We need the middle section of a servomotor frame, 3,000 a year. It holds the stator, joins the two bearing carriers and sheds the motor's heat to still air.

Measure from the front joint face and the shaft axis:
- The rear joint face is at 213 mm.
- The steel stator stack, 130.2 ± 0.055 mm across, lies from 31 to 181 mm and must stop there.
- The front carrier's register is 130 js6, the rear one's 128 js6; each enters 7 mm and carries an O-ring.
- Four M8 screws at each end sit at (±61, ±37.5), x across and y up. They reach 20.5 mm in at the front, 16 at the rear.
- 5 mm dowels at (38, -61) in front and (-38, -61) behind.
- Four M10 screws through the front carrier's corners, at (±58.3, ±58.3), mount the motor. Their heads and 20 mm washers lie behind the carrier, beside this part, and a wrench must reach them.
- A terminal box gasket overlaps the top of the last 13 mm, in a plane 68 mm above the axis.

Peak torque is 48 N m. The frame may reach 115 °C. Stay inside a 145 mm square.

The section is constant over 213 mm and has to conduct heat, so it is extruded in 6063-T6 and sawn. Only the bores and ends are machined.

The gasket plane sets 136 mm across the flats. A 130 H6 bore serves both stack and front register, so they share one axis; it leaves 3 mm of wall at the flats. At 181 mm the bore steps down to 128 mm, which stops the stack and seats the rear register.

The stack has 0.2 mm of nominal interference. At 115 °C aluminium outgrows steel by about 0.14 mm, and the smallest interference is only 0.12 mm, so the shrink fit also gets retaining compound. A tighter fit is no answer: 0.255 mm already puts about 135 MPa into the thin wall.

The corners are hollowed with R12 because the mounting screws sit there; a full square would cover their holes. The nearest metal is 12.8 mm from each screw's axis, and the washer needs 10 mm. The flats stay 91 mm wide, so each M8 thread, tapped 24 mm deep, keeps 4 mm to the hollow; to the flat it has 3 mm.

The part in CadQuery (millimetres):

```python
"""Stator housing."""

import math
import cadquery as cq

FLANGE_T = 13
TIE_Y, TIE_Z = 61, 37.5
TIE_D = 8
TIE_TAP_DEPTH = 24
DOWEL_D = 5
DOWEL_IN = 7
FRONT_DOWEL, REAR_DOWEL = (38, -61), (-38, -61)
LEAD_IN = 0.5
BODY_W = 136
FLAT_W = 91
NOTCH_R = 12
EDGE_R = 1
HOUSING_L = 213
HOUSING_BORE, HOUSING_REAR_BORE = 130, 128
STACK_X, SHEET_T, SHEETS = 44, 0.5, 300
STACK_L = SHEETS * SHEET_T
TAP_DRILL = {3: 2.5, 4: 3.3, 5: 4.2, 6: 5, 8: 6.8}
PITCH = {3: 0.5, 4: 0.7, 5: 0.8, 6: 1, 8: 1.25}


def lean(height, degrees):
    return height * math.tan(math.radians(degrees))


TIES = [(i * TIE_Y, j * TIE_Z) for i in (-1, 1) for j in (-1, 1)]


def revolved(points):
    """A half section (radius, z), revolved about Z."""
    return cq.Workplane("XZ").polyline(points).close().revolve(360, (0, 0, 0), (0, 1, 0))


def drilled(d, depth):
    """A blind hole into -z, with the drill's point."""
    return revolved([(0, 0), (d / 2, 0), (d / 2, -depth), (0, -depth - lean(d / 2, 20))])


def drill_depth(d, tap_depth):
    return tap_depth + 3 * PITCH[d]


def tapped(d, depth):
    """A blind thread into -z, over its tap-drill hole."""
    thread = cq.Workplane("XY").circle(d / 2).extrude(-depth)
    return drilled(TAP_DRILL[d], drill_depth(d, depth)).union(thread)


def reach(edge):
    """How far out an upright edge lies, along X or Y."""
    return max(abs(edge.Center().x), abs(edge.Center().y))


HOUSING_STEP = STACK_X + STACK_L - FLANGE_T  # the stack stops on this shoulder
HOUSING_INSIDE = [(HOUSING_BORE / 2 + LEAD_IN, 0), (HOUSING_BORE / 2, 2 * LEAD_IN), (HOUSING_BORE / 2, HOUSING_STEP), (HOUSING_REAR_BORE / 2, HOUSING_STEP),
                  (HOUSING_REAR_BORE / 2, HOUSING_L - 2 * LEAD_IN), (HOUSING_REAR_BORE / 2 + LEAD_IN, HOUSING_L)]

# The square with hollowed corners.
housing = (
    cq.Workplane("XY")
    .rect(BODY_W, FLAT_W)
    .extrude(HOUSING_L)
    .union(cq.Workplane("XY").rect(FLAT_W, BODY_W).extrude(HOUSING_L))
)
housing = housing.edges("|Z").filter(lambda e: reach(e) < FLAT_W / 2 + 0.1).fillet(NOTCH_R)
housing = housing.edges("|Z").filter(lambda e: reach(e) > BODY_W / 2 - 0.1).fillet(EDGE_R)

housing = housing.cut(revolved([(0, 0), *HOUSING_INSIDE, (0, HOUSING_L)]))

tie_hole = tapped(TIE_D, TIE_TAP_DEPTH)
for x, y in TIES:
    housing = housing.cut(tie_hole.mirror("XY").translate((x, y, 0)))
    housing = housing.cut(tie_hole.translate((x, y, HOUSING_L)))

dowel_hole = drilled(DOWEL_D, DOWEL_IN + 1)
housing = housing.cut(dowel_hole.mirror("XY").translate((*FRONT_DOWEL, 0)))
housing = housing.cut(dowel_hole.translate((*REAR_DOWEL, HOUSING_L)))

result = housing
```
